Each wing joint has a 14 mm round joiner that enters a socket in the panel on either side. Design one socket that works in both panels. Measure from its mouth.

Two ribs hold it, in 16.15 mm holes; their outer faces are at 0 and 150. The joiner reaches 149 deep.

In the centre panel an M3 screw with a 9 mm washer crosses the socket at 130 and threads into the joiner. It must still go in when the joiner is 1.25 mm off along the span or turned by 9°. In the outer panel the joiner is bonded in with epoxy and no screw is used.

In a landing the joiner pushes sideways with about 600 N at each end. The panels are taken apart after every flight day. Yearly need: 160.

Both panels need the same round bore, so this is a piece of drawn 7075 tube, sawn to 150 so that it ends flush with the outer faces of both ribs.

The outside is 16, to suit the ribs' holes with room for glue. The bore is 14.2, which leaves 0.1 round the joiner. That slides by hand in the centre panel and makes a thin epoxy joint in the outer one. The wall is then 0.9.

A 0.5 chamfer inside the mouth guides the joiner in. At 130 from the mouth a 5.5 hole goes through both walls. Round an M3 screw it leaves (5.5 - 3) / 2 = 1.25 along the span. At the outside radius of 8 the same 1.25 allows 9° of turn. The 9 mm washer covers the hole. In the outer panel the hole takes up surplus epoxy.

The model, in build123d:

```python
"""Joiner sleeve. Its mouth is at -y. The hole takes the lock screw in the centre panel, and the joiner's epoxy in the outer one."""

from build123d import *

SLEEVE_D = 16
SLEEVE_BORE = 14.2
SLEEVE_L = 150
LOCK_Y = 130
SLEEVE_CHAMFER = 0.5
LOCK_HOLE = 5.5
Y = Vector(0, 1, 0)
Z = Vector(0, 0, 1)
CUT = Mode.SUBTRACT
UP = (Align.CENTER, Align.CENTER, Align.MIN)


def at(origin, up=Z, along=None):
    """The place whose z points up and whose x points along."""
    return Plane(origin, x_dir=along, z_dir=up).location


def boss(start, way, diameter, length, mode=Mode.ADD):
    """A cylinder from a point along a direction."""
    with Locations(at(start, way)):
        Cylinder(diameter / 2, length, align=UP, mode=mode)


def hole(start, way, diameter, depth):
    boss(start, way, diameter, depth, CUT)


def tube(diameter, bore, length):
    """A tube along y, about its middle."""
    with BuildPart() as piece:
        boss((0, -length / 2, 0), Y, diameter, length)
        if bore:
            hole((0, -length / 2, 0), Y, bore, length)
    return piece.part


with BuildPart() as sleeve:
    add(tube(SLEEVE_D, SLEEVE_BORE, SLEEVE_L))
    chamfer(sleeve.faces().sort_by(Axis.Y)[0].inner_wires()[0].edges(), SLEEVE_CHAMFER)
    hole((0, LOCK_Y - SLEEVE_L / 2, SLEEVE_D), -Z, LOCK_HOLE, 2 * SLEEVE_D)

result = sleeve.part
```
